- Keeps a belt pulley in its place on a fixed axle, inside the hollow mast of a lift.
- Datum: inner face of the mast's wall. The pulley's ball bearing has its inner ring's face 61 mm away; a shoulder on the axle holds the other side.
- Axle: 20 mm diameter. It passes through an upright slot, 20.1 wide, in the aluminium wall, and moves up in it when the belt is tightened.
- Bearing: the inner ring's face is 20 to 27 mm in diameter. Whatever lies outside that turns.
- Load: side push of the belt, taken as 120 N, a tenth of its pull.
- Clean air flows past; no rust and no loose paint.
- 24 a year.

The sleeve fills the space between a bearing and the wall and must not stop the axle from rising. It is 60.8 mm long in a gap of 61, and the 0.2 mm of play lets it slide up the wall when the belt is tightened.

Its outside diameter has two limits. It must be larger than the 20.1 mm slot, or it would slip into it, and smaller than 27 mm, or it would rub on the turning part of the bearing. At 22.8 mm it rests on the wall on both sides of the slot, with about 9 mm² each. The belt's 120 N then presses with 6.5 MPa, which the aluminium takes easily.

The bore of 20.5 mm slips over the axle without a fit, as the sleeve only spaces and centres nothing.

Turning and parting off from 304 bar takes one set-up, and the steel needs no coating in the clean air.

The model, in build123d:

```python
"""Idler sleeve."""

from build123d import *

ABOVE = (Align.CENTER, Align.CENTER, Align.MIN)
HERE, CUT = Location(), Mode.SUBTRACT


def several(value):
    return value if isinstance(value, (list, tuple, range)) else [value]


def spread(frames, places):
    return [frame * place for frame in several(frames) for place in several(places)]


def boss(d, z0, z1, at=HERE, mode=Mode.ADD):
    with Locations(*spread(at, Pos(0, 0, z0))):
        Cylinder(d / 2, z1 - z0, align=ABOVE, mode=mode)


def bore(d, z0, z1, at=HERE):
    boss(d, z0, z1, at, CUT)


MAST_W = 120
MAST_WALL = 10
LIFT_BELT_Y = 30
DRUM_W = 38
AXLE_D = 20
AXLE_SLEEVE_L = MAST_W / 2 - MAST_WALL + LIFT_BELT_Y - DRUM_W / 2 - 0.2
d = AXLE_D + 2.8
hole = AXLE_D + 0.5
length = AXLE_SLEEVE_L

with BuildPart() as sleeve:
    boss(d, 0, length)
    bore(hole, 0, length)

result = sleeve.part
```
